This part carries a 5 kW servo motor on its machine and holds the front bearing; 5,000 are needed a year. Measured rearward from the mounting face, it meets a machine plate with a bore for a 110 mm h7 spigot 3 mm high and four M8 bolts on a 145 mm circle on the diagonals of a 130 mm square, a 62 mm bearing from 9 to 25 mm, an 88 mm cover from -2.5 to 5 mm, whose 61.96 mm pilot reaches on into the bearing's seat to 8.7 mm, with four M4 screws on a 76 mm circle on the diagonals and a 63 × 1.5 mm O-ring, and at 22 mm a 130 mm square frame with a 118.07 mm bore, a 113 × 2 mm O-ring and M5 threads on a 137 mm circle, 15° anticlockwise from the bolts as seen from the front. Coil ends reach forward to 29 mm at 34 mm radius and to 23 mm at 52 mm radius, the bearing loads it with 1,330 N across or 490 N along the shaft, and the joints must keep out water.

The plate, bearing and frame must share one axis, so the spigot, bearing seat and rear register are all turned on one piece. I cast it in A356 by gravity die casting, because a 12 mm flange is thick for pressure die casting and would tend to hold pores.

The M5 screws have to go in from the front without touching the machine plate. Their four edge notches are 13 mm wide and 7.5 mm deep, so a 5 mm head lies 2.5 mm below the face.

A shoulder of 55 mm bore behind the bearing takes the thrust. Between the cover's recess and the coils a 7 mm web carries eight 4 mm ribs, which end at 19 mm, 4 mm short of the outer coil ends. The bearing hub ends at 27 mm, 2 mm short of the inner ones.

The register is 118.04 mm, 0.03 mm under the frame's mouth, with an O-ring groove between its two lands.

The model, in build123d:

```python
"""Front bracket."""

from math import cos, radians, sin, tan
from build123d import *

FLANGE, FLANGE_T, CORNER_D, CORNER_R = 130, 12, 165, 3
MOUNT_PCD, MOUNT_D, MOUNT_CHAMFER = 145, 9, 0.5
SPIGOT_D, SPIGOT_H, RECESS_D = 110, 3, 89.5
TIE_PCD, TIE_ANGLE, NOTCH_W, NOTCH_DEPTH = 137, 30, 13, 7.5
LEAD_IN = 0.5
PITCH = {2.5: 0.45, 3: 0.5, 4: 0.7, 5: 0.8}
CLEARANCE = {2.5: 2.9, 3: 3.4, 4: 4.5, 5: 5.5}
CORE_DRAFT = 3
CAST_R = 1.5
GRAVITY_STOCK, GRAVITY_DRAFT = 1.2, 2
COVER_AT = -2.5
COVER_T = 7.5
COVER_PCD = 76
FRONT_GROOVE_D = 66.8
FRONT_GROOVE_DEPTH = 1.15
FRONT_BEARING, FRONT_BEARING_AT = (30, 62, 16), 9  # 6206
FRAME_AT = 22
BORE_D = 118
SCOOP_R = 8.5
SCOOP_EDGE_R = 2
REGISTER_L, REGISTER_IN_D, REGISTER_PLAY = 5.5, 110, 0.03
MOUTH_SWELL = 0.07  # the shrunk-in stack widens the frame's front mouth, and the front register is turned to suit
JOINT_GROOVE_D = 114.9
JOINT_GROOVE_W = 2.65
GROOVE_OFF = 1.2
FRONT_WEB, FRONT_HUB_D, FRONT_HUB_EDGE_R, FRONT_STOP_D, FRONT_STOP_T = 7, 70, 4, 55, 2
FRONT_RIB_AT, RIB_W, RIBS, BOSS_D, COVER_THREAD = 19, 4, 8, 8, 10
FRONT_REGISTER_D = BORE_D + MOUTH_SWELL - REGISTER_PLAY
RECESS_AT = COVER_AT + COVER_T
FRONT_STOP_AT = FRONT_BEARING_AT + FRONT_BEARING[2]


def turned(x, y, angle):
    a = radians(angle)
    return x * cos(a) - y * sin(a), x * sin(a) + y * cos(a)


def circle_of(pcd, angles):
    return [turned(pcd / 2, 0, a) for a in angles]


def lean(height, angle=CORE_DRAFT):
    return height * tan(radians(angle))


MOUNT_HOLES = circle_of(MOUNT_PCD, range(45, 360, 90))
TIE_HOLES = circle_of(TIE_PCD, range(TIE_ANGLE, 360, 90))
COVER_HOLES = circle_of(COVER_PCD, range(45, 360, 90))


def outline(points, plane=Plane.XY):
    """A closed sketch through (x, y) or (x, y, corner radius)."""
    with BuildSketch(plane) as sketch:
        Polygon(*[p[:2] for p in points], align=None)
        for x, y, radius in (p for p in points if len(p) == 3):
            fillet(sketch.vertices().sort_by_distance((x, y, 0))[0], radius)
    return sketch.sketch


def half_section(points):
    """The sketch of a round feature, through (radius, z)."""
    return outline(points, Plane.XZ)


def drilled(d, depth):
    """A blind hole from z = 0 downward, with the point of a 140 degree drill."""
    with BuildPart() as hole:
        revolve(half_section([(0, 0), (d / 2, 0), (d / 2, -depth), (0, -depth - lean(d / 2, 20))]), Axis.Z)
    return hole.part


def drill_depth(m, thread):
    return thread + 1.6 * PITCH[m]


def tapped(m, thread):
    with BuildPart() as hole:
        Cylinder(m / 2, thread, align=(Align.CENTER, Align.CENTER, Align.MAX))
        add(drilled(round(m - PITCH[m], 2), drill_depth(m, thread)))
    return hole.part


def frame_points():
    """The frame's section: a square whose corners are scooped out for the M8 bolts."""
    side, scoop = FLANGE / 2, MOUNT_HOLES[0][0] - SCOOP_R
    corner = [(side, scoop, SCOOP_EDGE_R), (scoop, scoop, SCOOP_R), (scoop, side, SCOOP_EDGE_R)]
    return [(*turned(x, y, a), r) for a in range(0, 360, 90) for x, y, r in corner]


def register_cut(d, way, reach):
    """What is turned off a bracket's joint face (z = 0) and its register, which points along way."""
    r, end, g0, g1 = d / 2, REGISTER_L, GROOVE_OFF, GROOVE_OFF + JOINT_GROOVE_W
    points = [(reach, 0), (r, 0), (r, g0), (JOINT_GROOVE_D / 2, g0), (JOINT_GROOVE_D / 2, g1), (r, g1), (r, end - LEAD_IN),
              (r - LEAD_IN, end), (REGISTER_IN_D / 2 - 1, end), (REGISTER_IN_D / 2 - 1, end + 2), (reach, end + 2)]
    return [(x, way * z) for x, z in points]


def rib_pockets(inside, outside, bosses, z):
    """The sketch of the pockets between a bracket's ribs and screw bosses."""
    with BuildSketch(Plane.XY.offset(z)) as pockets:
        Circle(outside)
        Circle(inside, mode=Mode.SUBTRACT)
        with PolarLocations(0, RIBS // 2, angular_range=180):
            Rectangle(FLANGE, RIB_W, mode=Mode.SUBTRACT)
        with Locations(*bosses):
            Circle(BOSS_D / 2, mode=Mode.SUBTRACT)
        fillet(pockets.vertices(), 2.5)
    return pockets.sketch


def at_level(part, z):
    return part.edges().filter_by_position(Axis.Z, z - 0.01, z + 0.01)


def notch(width, depth, floor_r):
    """The room for a sunk screw's head: its floor on z = 0, open toward -z and +x."""
    with BuildPart() as room:
        with BuildSketch():
            SlotCenterPoint((width, 0), (0, 0), width)
        extrude(amount=-depth, taper=-CORE_DRAFT)
        fillet(at_level(room, 0), floor_r)
    return room.part


def front_bracket_casting():
    stock, draft = GRAVITY_STOCK, GRAVITY_DRAFT
    bore_r, hub_r, rim_r = FRONT_BEARING[1] / 2 - stock, FRONT_HUB_D / 2, REGISTER_IN_D / 2
    face, web, hub_end = -SPIGOT_H - stock, RECESS_AT + FRONT_WEB, FRONT_STOP_AT + FRONT_STOP_T
    joint, rim_end = FRAME_AT + stock, FRAME_AT + REGISTER_L + stock
    stop, floor, spigot, register = FRONT_STOP_AT - stock, RECESS_AT - stock, SPIGOT_D / 2 + stock, BORE_D / 2 + stock
    with BuildPart() as casting:
        with BuildSketch(Plane.XY.offset(NOTCH_DEPTH)) as flange:
            Rectangle(FLANGE, FLANGE)
            Circle(CORNER_D / 2, mode=Mode.INTERSECT)
            fillet(flange.vertices(), CORNER_R)
        extrude(amount=-NOTCH_DEPTH - stock, taper=draft)
        extrude(flange.sketch, FLANGE_T - NOTCH_DEPTH, taper=draft)
        extrude(outline(frame_points(), Plane.XY.offset(NOTCH_DEPTH)), joint - NOTCH_DEPTH, taper=draft)
        with Locations(*[Location((x, y, NOTCH_DEPTH), (0, 0, 90 * k)) for k, (x, y) in enumerate(TIE_HOLES)]):
            add(notch(NOTCH_W, NOTCH_DEPTH + 2 * stock, CAST_R), mode=Mode.SUBTRACT)
        revolve(half_section([
            (0, face), (spigot, face), (spigot + lean(SPIGOT_H), -stock, CAST_R), (spigot + 3, -stock), (spigot + 3, joint - 1), (register + 3, joint - 1),
            (register + 3, joint), (register + lean(REGISTER_L), joint, CAST_R), (register, rim_end), (0, rim_end)]), Axis.Z)
        # The room for the coil ends round the bearing hub, and the ribs
        revolve(half_section([
            (0, hub_end), (hub_r, hub_end, FRONT_HUB_EDGE_R), (hub_r + lean(hub_end - FRONT_RIB_AT), FRONT_RIB_AT, CAST_R),
            (rim_r - lean(rim_end - FRONT_RIB_AT), FRONT_RIB_AT, CAST_R), (rim_r, rim_end), (0, rim_end)]), Axis.Z, mode=Mode.SUBTRACT)
        extrude(rib_pockets(hub_r + 2, rim_r - 2.1, COVER_HOLES, FRONT_RIB_AT), web - FRONT_RIB_AT, taper=CORE_DRAFT, mode=Mode.SUBTRACT)
        fillet(at_level(casting, web), CAST_R)
        # The cover's recess and the bearing's seat, cored from the front
        revolve(half_section([
            (0, face), (RECESS_D / 2 - stock, face), (RECESS_D / 2 - stock - lean(floor - face), floor, CAST_R), (bore_r, floor),
            (bore_r - lean(stop - floor, draft), stop, CAST_R), (FRONT_STOP_D / 2 - stock, stop),
            (FRONT_STOP_D / 2 - stock - lean(hub_end - stop), hub_end), (0, hub_end)]), Axis.Z, mode=Mode.SUBTRACT)
    return casting.part


def front_bore_points():
    """The floor of the cover's recess, the step for its O-ring, and the bearing's seat."""
    seat, groove, step = FRONT_BEARING[1] / 2, FRONT_GROOVE_D / 2, RECESS_AT + FRONT_GROOVE_DEPTH
    return [(RECESS_D / 2, RECESS_AT), (groove, RECESS_AT), (groove, step), (seat + LEAD_IN, step), (seat, step + LEAD_IN), (seat, FRONT_STOP_AT)]


spigot, recess, reach = SPIGOT_D / 2, RECESS_D / 2, CORNER_D / 2 + 1
with BuildPart() as bracket:
    add(front_bracket_casting())
    revolve(half_section([
        (reach, 0), (spigot, 0), (spigot, -SPIGOT_H + LEAD_IN), (spigot - LEAD_IN, -SPIGOT_H), (recess, -SPIGOT_H),
        *front_bore_points(), (FRONT_STOP_D / 2, FRONT_STOP_AT), (FRONT_STOP_D / 2, FRAME_AT + REGISTER_L), (0, FRAME_AT + REGISTER_L),
        (0, -SPIGOT_H - 2), (reach, -SPIGOT_H - 2)]), Axis.Z, mode=Mode.SUBTRACT)
    revolve(half_section([(r, FRAME_AT + z) for r, z in register_cut(FRONT_REGISTER_D, 1, reach)]), Axis.Z, mode=Mode.SUBTRACT)
    with Locations(Plane.XY.rotated((180, 0, 0))):
        with Locations(*MOUNT_HOLES):
            CounterSinkHole(MOUNT_D / 2, MOUNT_D / 2 + MOUNT_CHAMFER, FLANGE_T + 1, 90)
    with Locations(*TIE_HOLES):
        Hole(CLEARANCE[5] / 2)
    with Locations(*[Location((x, y, RECESS_AT), (180, 0, 0)) for x, y in COVER_HOLES]):
        add(tapped(4, COVER_THREAD), mode=Mode.SUBTRACT)

result = bracket.part
```
